Design the link piece that passes an actuator's force into the cross bar of a mower's deck lift. Two of them straddle the actuator's 20 mm wide rod eye and hold its 8 mm pin; with the deck at its lowest, the axis of the cross bar, a mild-steel tube of 22 mm outside diameter, lies 14.8 mm ahead of the pin's axis and 21.8 mm above it, and the piece then turns with the bar through 73°. The rod pulls or pushes horizontally with up to 3,300 N per pair, outdoors in wet grass, and we need 2,400 pieces a year.

The pin sits off the bar's axis, so each ear must carry 1,650 N and also twist the bar with 1,650 × 21.8 mm = 36 N m. I let the ear surround the tube completely: a 22.3 mm hole allows a weld all the way round, and over 69 mm of seam the twist puts only about 47 N on each millimetre.

The outline is a 12 mm radius round the pin and a 17 mm radius round the tube, joined by straight tangents. That leaves nearly 8 mm of steel round the pin hole, nearly 6 mm round the tube and 11 mm between the holes.

With 4 mm plate the pin's pressure is 1,650 / (8 × 4) = 52 N/mm², which S235 takes easily. It is a flat laser blank; the 8.3 mm pin hole allows for small errors when the pair is welded in line.

The part in build123d (millimetres):

```python
"""Push ear."""

from math import acos, atan2, cos, dist, pi, radians, sin
from build123d import *

RAIL_Z = 332
PIVOT_Y = (-320, -55)
LIFT = 73
LEVER_ANGLE = LIFT / 2
PUSH_R = 84
BAR_R = 96
BAR_LEAD = 15
BAR_D = 22
BAR_EYE = 19
PIN_EYE = 12
FORK_T = 4
PIN_D = 8


def polar(r, angle, centre=(0, 0)):
    """A point at r from centre; the angle is counted from the second axis toward the first."""
    return centre[0] + r * sin(radians(angle)), centre[1] + r * cos(radians(angle))


PIVOTS = [(y, RAIL_Z) for y in PIVOT_Y]
BAR_AT, PUSH_AT = polar(BAR_R, LEVER_ANGLE - BAR_LEAD, PIVOTS[0]), polar(PUSH_R, LEVER_ANGLE, PIVOTS[0])


def band(wheels, out=0):
    """The taut line round circles ((x, y), r) that are listed anticlockwise."""
    turns = []
    for (a, ra), (b, rb) in zip(wheels, [*wheels[1:], wheels[0]]):
        turns.append(atan2(b[1] - a[1], b[0] - a[0]) - acos((ra - rb) / dist(a, b)))
    rim = lambda wheel, turn: Vector(*wheel[0]) + Vector(cos(turn), sin(turn)) * (wheel[1] + out)
    edges = []
    for wheel, following, leave, arrive in zip(wheels, [*wheels[1:], wheels[0]], turns, [*turns[1:], turns[0]]):
        edges.append(Edge.make_line(rim(wheel, leave), rim(following, leave)))
        edges.append(Edge.make_three_point_arc(rim(following, leave), rim(following, leave + (arrive - leave) % (2 * pi) / 2), rim(following, arrive)))
    return edges


def wrapped(*wheels, out=0):
    return Face(Wire(band(wheels, out)))


bar = (BAR_AT[0] - PUSH_AT[0], BAR_AT[1] - PUSH_AT[1])
with BuildPart() as ear:
    with BuildSketch(Plane.YZ):
        add(wrapped(((0, 0), PIN_EYE), (bar, BAR_EYE - 2)))
        Circle(PIN_D / 2 + 0.15, mode=Mode.SUBTRACT)
        with Locations(bar):
            Circle(BAR_D / 2 + 0.15, mode=Mode.SUBTRACT)
    extrude(amount=FORK_T / 2, both=True)

result = ear.part
```
